A servo motor stands on a gearcase and needs a splash-proof cover (IP54). Two flanged side sheets, designed separately, carry the fixing screws. This part makes the cover's front and both ends.

Datum: the gear's main axis on the gearcase face; x toward the motor.

- Motor: 130 mm square, centred at x 128, ending 204 mm above the face. Above 183 mm only its encoder cap is left, 88 mm square on the same centre. Its plugs are on the side toward −x.
- Free edges rest on a foam gasket whose top is 2 mm above the face; it spans x −121 to 215.
- The side sheets' inner faces are 222.5 mm apart and are welded to this part's edges.
- Service hatch in the front, centred at x 10: opening 184 × 110 mm, long side across. Its lid takes eight M4 screws, from the centre: (±100, ±63), (0, ±63), (±100, 0), long side first.
- 200 a year, painted.

One strip can form three sides of the box, so only the two side sheets need welding. It is DC01 of 1.5 mm, laser cut flat with its opening and bent twice, with an inner radius of 1.5 mm.

Folded, it is 325.5 mm long outside, from x −114.75 to 210.75, which keeps both free edges on the gasket. It is 205.75 deep, and its inner face clears the motor's end by 2.25 mm. The width is 222.5, to fit between the side sheets.

The opening lies beside the motor, where a hand reaches the plugs, and has 8 mm corner radii. Sheet of 1.5 mm would hold only two turns of an M4 thread. The eight screw holes are therefore 5.4 mm wide, for clinch nuts pressed in from behind. The sheet is too limp to tumble, so its edges are brushed by hand.

The model, in build123d:

```python
"""Tilt motor cover, lying on its front.

x is the brief's. z = 0 is halfway through the front sheet, and z runs toward the gearcase, whose face is at z = 207.
y = 0 is one welded edge, and the gear's main axis is at y = 111.25.
"""

import math
from collections import namedtuple
from build123d import *

X, Y, Z = Vector(1, 0, 0), Vector(0, 1, 0), Vector(0, 0, 1)
HOME = Location()


def frame(origin, z, x):
    return Plane(origin=origin, x_dir=x, z_dir=z).location


def up(z):
    return Pos(0, 0, z)


def down(z):
    """At height z, looking the other way."""
    return Pos(0, 0, z) * Rot(180, 0, 0)


def corners(x, y):
    return [(x, y), (-x, y), (-x, -y), (x, -y)]


def box(x0, x1, y0, y1, r=0):
    return [(x0, y0, r), (x1, y0, r), (x1, y1, r), (x0, y1, r)]


Bore = namedtuple("Bore", "at d height fit island", defaults=(False, 0))  # round cut upward from its floor; a fit has a lead-in; an island stays as a spigot
Flat = namedtuple("Flat", "at length width height radius", defaults=(10,))  # faced pad or pocket, upward from its floor
Slot = namedtuple("Slot", "at r sweep width height")  # round-ended arc about the z of at and even about its x, upward from its floor
Oblong = namedtuple("Oblong", "at length width height")  # round-ended slot along the x of at, upward from its floor; its flanks fit a pin, and have a lead-in
Drill = namedtuple("Drill", "at points d depth kind thread fine", defaults=("plain", 0, 0))  # kind: plain, flat (counterbore), ream, seat (flat and reamed), sink (a countersink of 90 degrees) or tap; fine: a fine pitch
PITCH = {3: 0.5, 4: 0.7, 5: 0.8, 6: 1, 8: 1.25, 10: 1.5, 12: 1.75, 16: 2, 20: 2.5}  # ISO 261 coarse
CLEARANCE = {3: 3.4, 4: 4.5, 5: 5.5, 6: 6.6, 8: 9, 10: 11, 12: 13.5, 16: 18, 20: 22}  # ISO 273 medium
COUNTERBORE = {3: 6.5, 4: 8, 5: 10, 6: 11, 8: 15, 10: 18, 12: 20, 16: 34, 20: 40}
LEAD_IN = 0.6
FOAM_SET = 2


class Bolts(namedtuple("Bolts", "at points m length grip")):
    """A pattern of cap screws. at lies on the tapped face, and the heads bear grip above it."""

    def places(self, base=HOME):
        return [base * self.at * Pos(x, y, self.grip) for x, y in self.points]

    def tapped(self, through=0):
        thread = through or math.ceil(self.length - self.grip + 2 * PITCH[self.m])
        return [Drill(self.at, self.points, self.m, thread + math.ceil((4 if through else 2.5) * PITCH[self.m]), "tap", thread)]

    def clear(self, top=None, bottom=0):
        top = self.grip if top is None else top
        return [Drill(self.at * up(top), self.points, CLEARANCE[self.m], top - bottom + 1)]

    def clear_from_below(self, bottom=0, top=None):
        return [Drill(self.at * down(bottom), [(x, -y) for x, y in self.points], CLEARANCE[self.m], (top or self.grip) - bottom + 1)]

    def sunk(self, top, bottom=0, d=None):
        return [Drill(self.at * up(top), self.points, d or COUNTERBORE[self.m], top - self.grip, "flat"), *self.clear(None, bottom)]

    def spotted(self, top, d=None, through=None):
        """Counterbored from above, and drilled from below."""
        return [self.sunk(top, d=d)[0], *self.clear_from_below(0, through)]

    def threads(self):
        """As the tapped holes of a bought unit."""
        deep = self.tapped()[0].thread
        return [{"male": False, "d": self.m, "pitch": PITCH[self.m], "from": point(self.at, x, y, 0), "to": point(self.at, x, y, -deep)} for x, y in self.points]


def point(at, x=0, y=0, z=0):
    return [round(v, 4) for v in (at * Pos(x, y, z)).position]


AGAINST_Y = frame((0, 0, 0), -Y, X)
PANEL_T = 4
SHEET_T, SHEET_BEND = 1.5, 1.5
TILT_COVER_X, TILT_COVER_HALF, TILT_COVER_DEEP = (-114, 210), 112, 205
TILT_COVER_W = 2 * TILT_COVER_HALF - SHEET_T
TILT_COVER = [(TILT_COVER_X[0], TILT_COVER_DEEP), (TILT_COVER_X[0], 0), (TILT_COVER_X[1], 0), (TILT_COVER_X[1], TILT_COVER_DEEP)]
HATCH_WINDOW = box(-92, 92, -55, 55, 8)
HATCH_BOLTS = Bolts(HOME, [*corners(100, 63), (0, 63), (0, -63), (100, 0), (-100, 0)], 4, 12, FOAM_SET + PANEL_T)
TILT_HATCH = Pos(10, TILT_COVER_W / 2) * down(-SHEET_T / 2) * Rot(0, 0, 90)


def clinch_holes(at, bolts):
    return [Drill(at, bolts.points, 5.4, 2 * SHEET_T)]


TILT_COVER_CUTS = clinch_holes(TILT_HATCH, HATCH_BOLTS)


def outline(points, at=HOME):
    """A closed sketch through (x, y) or (x, y, corner radius)."""
    spots, stops = [Vector(p[0], p[1]) for p in points], []
    for k, p in enumerate(points):
        here, radius = spots[k], p[2] if len(p) > 2 else 0
        back, on = (spots[k - 1] - here).normalized(), (spots[(k + 1) % len(spots)] - here).normalized()
        half = math.radians(back.get_angle(on)) / 2
        if radius:
            run = radius / math.tan(half)
            stops.append((here + back * run, here + (back + on).normalized() * (radius / math.sin(half) - radius), here + on * run))
        else:
            stops.append((here,))
    edges = []
    for stop, following in zip(stops, stops[1:] + stops[:1]):
        if len(stop) == 3:
            edges.append(Edge.make_three_point_arc(*stop))
        edges.append(Edge.make_line(stop[-1], following[0]))
    return Face(Wire(edges)).moved(at)


def kidney(r, sweep, width):
    """A round-ended arc of a ring, even about x."""
    def spot(side, out, on=0):
        return (Rot(0, 0, side * sweep / 2) * Pos(r + out * width / 2, side * on * width / 2)).position

    return Face(Wire([Edge.make_three_point_arc(*spots) for side in (1, -1)
                      for spots in ((spot(-side, side), spot(0, side), spot(side, side)), (spot(side, side), spot(side, 0, 1), spot(side, -side)))]))


def oblong(length, width):
    """A round-ended slot along x."""
    run, r = (length - width) / 2, width / 2
    return Face(Wire([edge for side in (1, -1) for edge in (Edge.make_three_point_arc((side * run, -side * r), (side * length / 2, 0), (side * run, side * r)),
                                                            Edge.make_line((side * run, side * r), (-side * run, side * r)))]))


def pad(points, z0, z1, at=HOME, mode=Mode.ADD):
    """Extrudes an outline from z0 to z1."""
    return extrude(outline(points, at * up(z0)), z1 - z0, dir=Plane(at).z_dir, mode=mode)


def revolved(profile, at):
    return Solid.revolve(outline(profile, Plane.XZ.location), 360, Axis.Z).moved(at)


def cutters(cut):
    """The room that a machined feature takes away."""
    if isinstance(cut, Flat):
        return [Solid.extrude(outline(box(-cut.length / 2, cut.length / 2, -cut.width / 2, cut.width / 2, cut.radius)), Z * cut.height).moved(cut.at)]
    if isinstance(cut, Slot):
        return [Solid.extrude(kidney(cut.r, cut.sweep, cut.width), Z * cut.height).moved(cut.at)]
    if isinstance(cut, Oblong):
        slot, mouth = oblong(cut.length, cut.width), oblong(cut.length + 2 * LEAD_IN, cut.width + 2 * LEAD_IN)
        lead_in = Solid.extrude_taper(mouth, Z * LEAD_IN, 45).moved(down(cut.height))
        return [Solid.extrude(slot, Z * cut.height).fuse(lead_in).moved(cut.at)]
    r = cut.d / 2
    if isinstance(cut, Bore):
        top, inner = cut.height, cut.island / 2
        wall = [(r, top - LEAD_IN), (r + LEAD_IN, top)] if cut.fit and not inner else [(r, top)]
        core = [(inner - LEAD_IN, top), (inner, top - LEAD_IN)] if cut.fit and inner else [(inner, top)]
        return [revolved([(inner, 0), (r, 0), *wall, *core], cut.at)]
    if cut.kind == "tap":
        core = tap_drill(cut) / 2
        wall = [(r, -cut.thread), (core, -cut.thread), (core, -cut.depth), (0, -cut.depth - 0.6 * core)]
    elif cut.kind == "sink":
        wall = [(0, -cut.depth)]
    elif cut.kind == "seat":  # the reamer stops short of the floor
        wall = [(r, 0.5 - cut.depth), (r - 0.125, 0.5 - cut.depth), (r - 0.125, -cut.depth), (0, -cut.depth)]
    else:
        wall = [(r, -cut.depth), (0, -cut.depth - (0 if cut.kind == "flat" else 0.6 * r))]
    return [revolved([(0, 0), (r, 0), *wall], cut.at * Pos(x, y, 0)) for x, y in cut.points]


def pitch(cut):
    return cut.fine or PITCH[cut.d]


def tap_drill(cut):
    return cut.d - pitch(cut)


def machine(cuts):
    """Takes faces, bores and holes out of the piece in hand."""
    for cut in cuts:
        add(cutters(cut), mode=Mode.SUBTRACT, clean=False)


def strip(line, t, bend):
    """The section of a folded strip, from its middle line."""
    spots, sides = [Vector(*p) for p in line], ([], [])
    ways = [(b - a).normalized() for a, b in zip(spots, spots[1:])]
    for k, here in enumerate(spots):
        before, after = ways[max(k - 1, 0)], ways[min(k, len(ways) - 1)]
        out = Z.cross(before + after) / (1 + before.dot(after))
        left = before.cross(after).Z
        for side, sign in zip(sides, (1, -1)):
            spot = here + out * (sign * t / 2)
            side.append((spot.X, spot.Y, 0 if abs(left) < 1e-6 else bend if left * sign > 0 else bend + t))
    return sides[0] + sides[1][::-1]


def bent(line, t, bend, length, cuts=()):
    """A bent strip of one section, along y."""
    with BuildPart() as section:
        pad(strip(line, t, bend), -length, 0, AGAINST_Y)
        machine(cuts)
    return section.part


with BuildPart() as cover:
    add(bent(TILT_COVER, SHEET_T, SHEET_BEND, TILT_COVER_W, TILT_COVER_CUTS))
    pad(HATCH_WINDOW, -SHEET_T, 0, TILT_HATCH, Mode.SUBTRACT)

result = cover.part
```
